A long rod keeps the loader's head square while the arm swings. The rod is a steel tube, 40 mm outside and 3 mm thick, with a ball joint at each end. You have the end pieces that join tube and joint. From the joint a threaded stud M20 x 1.5 comes in along the tube's axis, and a thin lock nut on it, 30 mm across flats, tightens against your piece.

If the head runs into something during a swing, the rod sees about 8 kN, pulling or pushing. The length is set once at assembly and must not shift afterwards. Two per loader, so 120 a year.

Pull and push both have to get from a 20 mm stud into a thin tube. A turned plug in S355 does that: bored and tapped M20 x 1.5 over its full 35 mm, with a spigot inside the tube and a collar outside.

The spigot is 33.6 mm thick, 0.4 mm less than the tube's bore, so it slides in by hand and still centres the thread. It reaches 27 mm in.

The collar has the tube's 40 mm diameter and is 8 mm long. The tube's end butts against it and is welded round. With a 3 mm throat the seam has about 350 mm², so 8 kN is only 23 MPa. The collar's outer face is turned square to the thread, and gives the lock nut a flat seat. S355 welds to the tube without preheating at this size.

The model, in CadQuery:

```python
"""Tie plug."""

import cadquery as cq

TIE_TUBE = (40, 3)
PLUG_COLLAR = 8


def turned(profile):
    """Revolves a profile of (diameter, length) points."""
    return (
        cq.Workplane("XZ")
        .polyline([(d / 2, z) for d, z in profile])
        .close()
        .revolve(360, (0, 0), (0, 1))
    )


d, inside = TIE_TUBE[0], TIE_TUBE[0] - 2 * TIE_TUBE[1] - 0.4
plug = turned([(20, 0), (d - 2, 0), (d, 1), (d, PLUG_COLLAR), (inside, PLUG_COLLAR), (inside, 34), (inside - 2, 35), (20, 35)])

result = plug
```
